Two circuit boards sit above the battery in a rescue buoy's dry tub. Design what carries them; it comes out whenever the battery does.

Datum: tops of the tub's posts, z = 0; x from the centre line, v aft, in mm.
- Posts, M4: (±44, 32.5), (±67, 148).
- Boards on 10 mm spacers with M3 screws: (±48, 64), (±48, 98), (±48, 108), (±48, 134).
- Tub's inner walls: corners (±58, 25), (±77, 162).
- Battery lid: top at z = -3.1, screw heads 2.2 high. A lifting rib, 60 long across x, rises to z = 8.9 at v = 81. Two contact pins rise to the rear board at x = 0, v = 113 and 129. Cable glands, 17.5 across at the base, stand at x = -13 and 8, v = 155.
- Boards and leads weigh under 0.3 kg; landings reach 5 g.

1,500 a year, indoors-dry but near salt water.

There are only 3.1 mm between posts and battery lid, and the load is small: 0.3 kg at 5 g is 15 N. A flat plate does the job, so I cut it by laser from 2 mm aluminium 5052, with no bends and no press tool.

- It lies on the posts and leaves 0.9 mm over the lid's screw heads.
- A window of 80 x 26 mm at v = 81 lets the lifting rib through. One of 80 x 27 mm at v = 121 clears both contact pins. The strips left round them carry the spacers.
- The rear edge is drawn in to v = 139 at the middle, about 7 mm ahead of the glands. Two lobes reach aft to the rear posts.
- Post holes are 4.5 mm and board holes 3.4 mm, which takes up tolerance when the rear board finds its pins.

The part in FreeCAD (millimetres):

```python
"""Tray. Its underside lies on the posts' tops, z = 0; y runs forward, so y = -v."""

import math

import FreeCAD as App
import Part
from FreeCAD import Vector

TRAY_POSTS = [(side * x, v) for x, v in ((44, 32.5), (67, 148)) for side in (-1, 1)]
TRAY_PLAN = [(51, 28, 4), (54, 50, 4), (56, 132, 4), (72, 140, 4), (72, 153.5, 4), (56, 153.5, 4), (46, 139, 4)]
TRAY_T = 2
CONTROLLER = (104, 42, 81)  # width, length, place along v
POWER_BOARD = (104, 34, 121)
BOARD_HOLE_IN = 4
SIDES = (-1, 1)


def rounded(corners):
    """A face with the (x, y, radius) corners."""
    points = [Vector(x, y, 0) for x, y, _ in corners]
    arcs = []
    for i, (_, _, radius) in enumerate(corners):
        corner = points[i]
        back = (points[i - 1] - corner).normalize()
        ahead = (points[(i + 1) % len(points)] - corner).normalize()
        half_angle = back.getAngle(ahead) / 2
        inward = (back + ahead).normalize()
        reach = radius / math.tan(half_angle)
        middle = corner + inward * (radius / math.sin(half_angle) - radius)
        arcs.append((corner + back * reach, middle, corner + ahead * reach))
    edges = []
    for arc, following in zip(arcs, arcs[1:] + arcs[:1]):
        edges.append(Part.Arc(*arc).toShape())
        edges.append(Part.LineSegment(arc[2], following[0]).toShape())
    return Part.Face(Part.Wire(edges))


def both_sides(half):
    """The corners of a symmetric plan, from its starboard half in (x, v, radius)."""
    return [(x, -s, r) for x, s, r in half] + [(-x, -s, r) for x, s, r in half[::-1]]


def slab(width, length, radius, x=0, y=0):
    return rounded([(x + a * width / 2, y + b * length / 2, radius) for a, b in ((-1, -1), (1, -1), (1, 1), (-1, 1))])


def board_holes(board):
    width, length, _ = board
    return [(a * (width / 2 - BOARD_HOLE_IN), b * (length / 2 - BOARD_HOLE_IN)) for a in SIDES for b in SIDES]


BOARD_SCREWS = [(x, y - board[2]) for board in (CONTROLLER, POWER_BOARD) for x, y in board_holes(board)]
face = rounded(both_sides(TRAY_PLAN))
thickness = TRAY_T
holes = [(x, -v, 4.5) for x, v in TRAY_POSTS] + [(x, y, 3.4) for x, y in BOARD_SCREWS]
windows = [slab(80, 26, 5, y=-CONTROLLER[2]), slab(80, 27, 5, y=-POWER_BOARD[2])]

piece = face.extrude(Vector(0, 0, thickness))
for x, y, d in holes:
    piece = piece.cut(Part.makeCylinder(d / 2, thickness, Vector(x, y, 0)))
for window in windows:
    piece = piece.cut(window.extrude(Vector(0, 0, thickness)))

result = piece
Part.show(result)
```
